A 12 mm steel hoist rope is often dragged out sideways from its carriage, and four rollers guide it. We need 48 a year.

- Each roller turns on a fixed axle between two plates 198 mm apart.
- It runs on two cylindrical roller bearings, 30 × 72 × 19 mm, one at each end and flush with the roller's end. A 2.5 mm washer lies between each inner ring and its plate. The bearings' outer rings are pressed into the roller.
- Two of the rollers stand with their axes 100 mm apart. The rope hangs midway between them and should touch neither at rest.
- With a snagged log the rope pulls 60 kN and can press one roller with 52 kN.

The rope drags grit over the surface.

Rope wear and the gap between the pair decide this roller. With axes 100 mm apart and a 12 mm rope between, the diameter must stay under 88 mm. I take 85 mm, which leaves 1.5 mm on each side of the rope.

It is turned from 42CrMo4, then hardened and ground, because a soft surface would soon be grooved by the strands.

The length is 192.6 mm: 198 less two washers and 0.4 mm of play. At each end a 71.98 mm seat, 19 mm deep, grips a bearing's outer ring. Between the seats the bore is 66 mm, so each ring has a 3 mm shoulder to stop against.

That leaves a 9.5 mm wall in the middle. With 52 kN there and about 174 mm between the bearings, the moment is 2.26 kN m. On 38,400 mm³ that is 59 MPa, under a tenth of the steel's yield strength, so the wall is strong enough. Whether it keeps the bearings in line depends on its slope there: 52,000 × 174² / (16 × 210,000 × 1.63 million mm⁴) is 0.0003 rad, or 1 minute of arc. Such bearings bear about 3, so the wall is stiff enough too.

The model, in build123d:

```python
"""Outlet roller."""

from build123d import *

TUBE = 30
TOWER_X = 57
BAY_X = TOWER_X + TUBE
ROPE_X = -20
SPINE = 8
SPINE_X = BAY_X - SPINE
OUTLET_X = 2 * ROPE_X - SPINE_X
OUTLET_ROLLER_D, OUTLET_BEARING, OUTLET_WASHER = 85, (30, 72, 19), 2.5  # NJ 306
OUTLET_AXLE, ROLLER_ROOM = SPINE_X - OUTLET_X, 2 * OUTLET_WASHER + 0.4
OUTLET_ROLLER_LENGTH = OUTLET_AXLE - ROLLER_ROOM
GROUND_PRESS = 0.02
OUTLET_SEAT = OUTLET_BEARING[1] - GROUND_PRESS


def outline(corners):
    """A polygon; a third number rounds that corner."""
    with BuildSketch() as sketch:
        Polygon(*[corner[:2] for corner in corners], align=None)
        for corner in corners:
            if len(corner) == 3 and corner[2]:
                fillet(sketch.vertices().sort_by_distance((*corner[:2], 0))[0], corner[2])
    return sketch.sketch


def turned(profile, mode=Mode.ADD):
    revolve(Plane.XZ * outline(profile), Axis.Z, mode=mode)


def stepped(steps, bores=(), edge=0.5):
    """A turned profile from (diameter, from, to) steps outside and inside, with its four ends chamfered."""
    def side(run, way):
        points = [(d / 2, z) for d, start, end in run for z in (start, end)]
        (r0, z0), (r1, z1) = points[0], points[-1]
        return [(r0 - way * edge, z0), (r0, z0 + edge), *points[1:-1], (r1, z1 - edge), (r1 - way * edge, z1)]
    return side(steps, 1) + (side(bores, -1)[::-1] if bores else [(0, steps[-1][2]), (0, steps[0][1])])


d = OUTLET_ROLLER_D
length = OUTLET_ROLLER_LENGTH
bearing = OUTLET_BEARING
seat = OUTLET_SEAT
bore = None

half, width = length / 2, bearing[2]
with BuildPart() as shell:
    turned(stepped([(d, -half, half)], [(seat, -half, width - half), (bore or bearing[1] - 6, width - half, half - width), (seat, half - width, half)], 1))

result = shell.part
```
